We need a flat seat between the mower's LiDAR and the plastic lid that carries it. Take the LiDAR's vertical axis as datum. The LiDAR has a flat base 65 mm square, with four M3 threads 7 mm deep at 48 x 36 mm, the 48 running fore and aft. The lid's pedestal is flat over only 62 x 60 mm, because its edges are rounded. It has 3.4 mm holes on the same pattern in a 3 mm wall, and a moulding stub in the middle that needs a 9 mm circle kept free. M3 x 10 screws come up from below and must get at least 4 mm of thread. The opening in the cover around it is 76 mm wide and runs from 39 mm ahead of the axis to 64 mm behind it. It's damp there, though out of the direct jet. 20,000 a year.

The LiDAR's base is larger than the pedestal's flat, so on its own it would hang over the rounded edges. A stiff plate carries the whole base. I make it 70 x 68 mm, which shows 2.5 and 1.5 mm beyond the base and stays inside the opening.

The screw fixes the thickness: 10 mm less 3 mm of lid and 3 mm of plate leaves 4 mm in the thread. A thicker plate would fall short of that.

The four holes are 3.6 mm, a little wider than the lid's, so the plate never decides where the screws go. A 10 mm eye in the middle clears the stub.

The material is 5052-H32 aluminium, which stands the damp without a coating. Outline, eye and holes are cut in one stroke of a compound die, so they keep their places to each other, and tumbling takes off the burr. The corners have a 5 mm radius.

The part in CadQuery (millimetres):

```python
"""LiDAR plate."""

import cadquery as cq

LIDAR_X = 16
LIDAR_SIDE = 65
LIDAR_HOLES = [(LIDAR_X + x, y) for x in (-24, 24) for y in (-18, 18)]
PLATE, PLATE_T, PLATE_HOLE = (LIDAR_SIDE + 5, LIDAR_SIDE + 3, 5), 3, 3.6  # a flat seat between LiDAR and lid
PLATE_EYE = 10  # clears the stub of the lid's sprue

length, width, corner = PLATE

plate = (
    cq.Workplane("XY")
    .box(length, width, PLATE_T, centered=(True, True, False))
    .edges("|Z")
    .fillet(corner)
    .cut(
        cq.Workplane("XY")
        .pushPoints([(x - LIDAR_X, y) for x, y in LIDAR_HOLES])
        .circle(PLATE_HOLE / 2)
        .extrude(PLATE_T)
    )
    .cut(cq.Workplane("XY").circle(PLATE_EYE / 2).extrude(PLATE_T))
)

result = plate
```
